Closes the motor of a robot's wrist joint and carries its rear bearing and brake. Heights are from the joint's output end.
- Motor frame: top at 59 mm, Ø60 outside, Ø50.04 inside; four M2.5 threads and a 3 mm dowel on Ø55.
- Bearing 20 × 32 × 7 from 56 mm; its outer ring must slide. Behind it a spring needs 2 mm and presses with 80 N.
- Windings end at 56 mm.
- Brake: Ø47, underside at 66.5 mm, three M2.5 screws on Ø41, torque 0.6 N m.
- Three M3 studs, 6 mm long, carry encoder parts on Ø54 from 67.5 mm.
- The assembled motor must pass a Ø61 hole with its leads, which leave the frame at one side in a slot 10 mm wide.
- 1,500 a year.

The plate must put the rear bearing on the motor's axis, so its pilot, bearing seat and brake recess are turned in 6061. A Ø50 pilot 1.5 mm deep centres it in the frame and stays 1.5 mm off the windings.

The bearing seat is 32.02 mm, loose enough for the outer ring to slide under the spring. It ends in a floor 1.5 mm thick, which bears the 80 N. The brake sits on the other side of that floor, in a recess 1 mm deep that centres it.

The rim is 8.5 mm thick, so the M3 studs find full thread. Its outside is Ø60, which passes the Ø61 hole but leaves no room for leads beside it. A round notch, 9.6 mm wide at the open edge and reaching in to 26 mm off the axis, holds them while the motor goes through.

The part in build123d (millimetres):

```python
"""Small bearing plate."""

import math
from typing import NamedTuple
from build123d import *

LEAD = 0.5  # lead-in chamfer
EDGE = 0.3  # edge break, and lead-in on thin walls
SLIP = 0.02  # on the radius of the recess that centres the brake
BEARING_PLAY = 0.01  # on the radius, where a bearing ring slides or is bonded
PITCH = {2: 0.4, 2.5: 0.45, 3: 0.5, 4: 0.7, 5: 0.8, 6: 1, 8: 1}  # the M8 is the tool socket's fine thread
CLEARANCE = {2: 2.4, 2.5: 2.9, 3: 3.4, 4: 4.5, 5: 5.5, 8: 9}


class SMALL_COUPLING:
    r, rim, band = 41.5, 3, 6
    groove_r, spigot_r, play, bore_r, length = 39.7, 36, 0.02, 30, 10
    screw, screw_length, screws, head, key = 2.5, 8, 20, 5.6, 1.5  # ISO 10642


DOWEL = 3
SUNK = 0.1


class Socket(NamedTuple):
    """A keyed socket that lies flat on a board."""

    x: float  # the middle of its mouth
    y: float
    facing: float
    height: float  # from the board to its contacts
    plug: float  # how far the mated plug stands out of the mouth
    pitch: float = 0
    side: int = 1  # -1: under the board


XT30 = (2.6, 8, 5)
MICRO_FIT = (2.5, 7.7, 3)
GH = (2.2, 2.5)


class SMALL:
    name = "Small"
    output = branch = SMALL_COUPLING
    belly, top, corner = (43.5, 42), (40, 119), 7
    axis_z, shoulder_x, root_r, blend = 53, 51, 41.5, 9
    rim_z, slant = 75, 24
    cap_screw_r, cap_screw_angles, cap_screw_length = 35, (60, 180, 300), 12
    cap_notch = 6  # each screw's recess runs so far outward, and opens as a notch in the cap's edge
    port = None
    cap_wall, cap_seat_z, pillar_top = 2, 113, 107
    room_r, ledge_r, ledge_top, neck_wall, neck_flange, chamber_r = 38.8, 30.5, 48, 4.5, 6, 37
    web_top, ring_r, ring_top, land_r = 7.5, 38.5, 5, 35
    gear_size, gear_r, gear_z, gear_top, brim = 17, 40, 16, 33, 1.2
    spline_r, flex_r, race_r = 30, 21.5, 31
    gear_screw, gear_screw_length, gear_screw_r, gear_screw_start = 3, 25, 37, 0.5
    frame_screw, frame_screw_length, frame_screw_r = 4, 12, 34.5
    frame_screw_angles, frame_dowel_angle = (30, 90, 150, 210, 270, 330), 240
    output_screw_length, output_screw_r = 8, 27
    wave_seal_r, wave_seal, wave_seat, shaft_z, wave_hub_r = 13, 4, 15.5, 18.5, 15.5
    wave_screw, wave_screw_length, wave_screw_r = 2.5, 8, 9.5
    flange_top, frame_r, frame_top, nose_r = 42, 30, 59, 20.5
    front_bearing, front_z, seal_r = (25, 37, 7), 28, 16  # 6805
    rear_bearing, rear_z = (20, 32, 7), 56  # 6804
    spring_strip, spring_free, spring_newtons = 0.4, 2.8, 80
    stator_r, stator_bore_r, stator_z, stack, end_turns, rotor_bore_r = 25, 16, 40, 13, 3, 12
    plate_top, plate_screw, plate_screw_length, plate_screw_r = 67.5, 2.5, 14, 27.5
    brake_r, brake_top, brake_screw_r, brake_screw_length = 23.5, 78.5, 20.5, 14
    tail_r, flat_r, shaft_bore_r = 9, 8.4, 7
    tube_r, tube_bore_r, tube_bearing = 6.5, 5, (12, 18, 4)  # 6701
    motor_ring, output_ring = (15.5, 21), (8.5, 13)
    pillar_r, board_r = 27, 31
    harness_wire, motor_wire, riser_r = 1.8, 1.4, 35.5
    tube_power, tube_signal = Socket(-17.5, -9, 90, *MICRO_FIT), Socket(20.5, 1.5, 180, *GH)
    branch_power, branch_signal = Socket(14, -15.5, 0, *XT30), Socket(27, 0, 0, *GH, side=-1)
    motor_socket = Socket(-14, 17, 180, *MICRO_FIT)
    watts, amps, rated, peak, brake_torque = 140, 3, 31, 54, 0.6
    grams = dict(outer=220, inner=130, spline=80, flex=45, wave=60, stator=125, rotor=32, brake=105, disc=14, front=22, rear=18, tube=3)


BRAKE_PILOT = 1
SPRING_GAP = 2
BEARING_PROUD = 1.5
PLATE_SCREW_ANGLES = (20, 110, 200, 290)
PLATE_DOWEL_ANGLE = 335
BRAKE_SCREW_ANGLES, PILLAR_ANGLES = (30, 150, 270), (45, 180, 270)  # the pillars stand unevenly, so encoder plate and board fit one way only
LEAD_ANGLE = 150
LEAD_SLOT = 10


def sin(a):
    return math.sin(math.radians(a))


def cos(a):
    return math.cos(math.radians(a))


def polar(r, a, z=0):
    return Vector(r * cos(a), r * sin(a), z)


def facing_up(r, angles, z):
    return [Pos(polar(r, a, z)) for a in angles]


def corners(profile):
    """The (r, z) points of a closed profile; a third number chamfers that corner."""
    points = []
    for before, here, after in zip(profile[-1:] + profile, profile, profile[1:] + profile[:1]):
        if len(here) == 2:
            points.append(here)
            continue
        for other in (before, after):
            t = here[2] / math.dist(here[:2], other[:2])
            points.append((here[0] + t * (other[0] - here[0]), here[1] + t * (other[1] - here[1])))
    return points


def half_section(profile):
    with BuildSketch(Plane.XZ) as sketch:
        with BuildLine():
            Polyline(corners(profile), close=True)
        make_face()
    return sketch.sketch


def turned(profile):
    with BuildPart() as part:
        revolve(half_section(profile), Axis.Z)
    return part.part


class Holes(NamedTuple):
    """Like holes. Each goes down the z axis of its place."""

    name: str
    places: list
    d: float
    depth: float
    kind: str = "drill"  # drill, flat (flat bottom), ream or tap
    through: bool = False
    start: float = 0  # metal that stands above the place
    sink: float = 0  # diameter of a 90 degree countersink


def hole_profile(holes):
    """A blind thread's core hole goes three pitches deeper."""
    r, top, floor = holes.d / 2, holes.start, -holes.depth
    mouth = [(r, r - holes.sink / 2), (holes.sink / 2 + SUNK, SUNK), (0, SUNK)] if holes.sink else [(r, top), (0, top)]
    if holes.kind == "tap" and not holes.through:
        pitch = PITCH[holes.d]
        return [(0, floor - 3 * pitch), (r - pitch / 2, floor - 3 * pitch), (r - pitch / 2, floor), (r, floor), *mouth]
    return [(0, floor), (r, floor), *mouth]


def drill(*groups):
    """Cuts the holes in the part that is being built."""
    for holes in groups:
        cutter = turned(hole_profile(holes))
        with Locations(*holes.places):
            add(cutter, mode=Mode.SUBTRACT)


def race(bearing):
    """The radii of a ball bearing: bore, shoulder of the inner ring, shoulder of the outer ring, outside."""
    bore, outside = bearing[0] / 2, bearing[1] / 2
    land = 0.3 * (outside - bore)
    return bore, bore + land, outside - land, outside


def plate_screws(s):
    return facing_up(s.plate_screw_r, PLATE_SCREW_ANGLES, s.plate_top)


def on_frame_top(s, z=0):
    return facing_up(s.plate_screw_r, [PLATE_DOWEL_ANGLE], s.frame_top + z)


def brake_z(s):
    return s.plate_top - BRAKE_PILOT


def plate_profile(s):
    _, _, shoulder, outside = race(s.rear_bearing)
    seat, foot, floor = outside + BEARING_PLAY, s.rear_z + BEARING_PROUD, s.rear_z + s.rear_bearing[2] + SPRING_GAP
    return [
        (seat, foot, LEAD), (s.stator_r, foot, EDGE), (s.stator_r, s.frame_top), (s.frame_r, s.frame_top, EDGE), (s.frame_r, s.plate_top, EDGE),
        (s.brake_r + SLIP, s.plate_top, EDGE), (s.brake_r + SLIP, brake_z(s)), (shoulder - 1, brake_z(s), EDGE), (shoulder - 1, floor), (seat, floor),
    ]


def plate_holes(s):
    rim = s.plate_top - s.frame_top
    return [
        Holes("plate screws", plate_screws(s), CLEARANCE[s.plate_screw], rim, through=True),
        Holes("plate dowel", on_frame_top(s, rim), DOWEL + 0.1, rim, through=True),
        Holes("brake screws", facing_up(s.brake_screw_r, BRAKE_SCREW_ANGLES, brake_z(s)), s.plate_screw, brake_z(s) - s.rear_z - BEARING_PROUD, "tap", True),
        Holes("encoder pillars", facing_up(s.pillar_r, PILLAR_ANGLES, s.plate_top), 3, rim, "tap", True),
    ]


def lead_notch_r(s):
    """The centre of the notch's round end."""
    return s.stator_r + 1 + LEAD_SLOT / 2


s = SMALL

with BuildPart() as part:
    revolve(half_section(plate_profile(s)), Axis.Z)
    drill(*plate_holes(s))
    with BuildSketch(Plane.XY.offset(s.frame_top)):
        with PolarLocations(lead_notch_r(s) + LEAD_SLOT / 2, 1, LEAD_ANGLE):
            SlotCenterToCenter(LEAD_SLOT, LEAD_SLOT)
    extrude(amount=s.plate_top - s.frame_top, mode=Mode.SUBTRACT)

result = part.part
```
